The side plates of our tracked mower are 4.76 mm thick, and each carries a track on its outside. They need bracing on the inside: three braces a side, 3,600 a year.

Heights are from the floor. The track's beam meets the outside of the plate with its top at 145 mm. Above, the braces can end under a closed rail, whose underside is at 282 mm, or under the rear cross member at 279.2 mm. One piece should serve all six places.

On a 45-degree cross slope one track may take 1,075 N sideways at the floor. That is 156 N m at the beam, shared by three braces. The mowing deck's rod ends pass 20 mm from the plate's inner face, so stay within that. Expect mud and wet grass.

Only 20 mm is free beside the plate, so I take flat box tube, 19.05 × 38.1 mm with a 1.9 mm wall, and lay its narrow side across the machine. It is S235, like the plate it is welded to.

Each brace takes 52 N m. Across its narrow side the section modulus is about 1,180 mm³, which gives 44 MPa. Three of them have over six times the second moment of a 570 mm length of the plate itself, so they set the stiffness.

The length is 139.2 mm. Under the rear member the foot is then at 140 mm, and under the rails at 142.8 mm; in both cases it reaches just below the top of the track beam, where the twist comes in. Square saw cuts are all the ends need.

CAD program (FreeCAD, mm):

```python
"""Upright. It braces the side plate against the rear member or the rail. The solid's z = 0 is its foot, not the floor"""

import FreeCAD as App
import Part
from FreeCAD import Vector

RAIL_TOP = 330
UPRIGHT_FOOT = 140
TUBE = 38.1
TUBE_TALL = 50.8
UPRIGHT_L = RAIL_TOP - TUBE_TALL - UPRIGHT_FOOT
UPRIGHT_WALL = 1.9
UPRIGHT_CORNER = 3
BUMPER_T = 19.05


def rounded_bar(width, depth, length, corner):
    bar = Part.makeBox(width, depth, length, Vector(-width / 2, -depth / 2, 0))
    upright_edges = [e for e in bar.Edges if abs(e.BoundBox.ZLength - length) < 0.01]
    return bar.makeFillet(corner, upright_edges)


def flat_tube(wall, corner, length):
    outside = rounded_bar(BUMPER_T, TUBE, length, corner)
    inside = rounded_bar(BUMPER_T - 2 * wall, TUBE - 2 * wall, length, corner - wall)
    return outside.cut(inside)


upright = flat_tube(UPRIGHT_WALL, UPRIGHT_CORNER, UPRIGHT_L)

result = upright
Part.show(result)
```
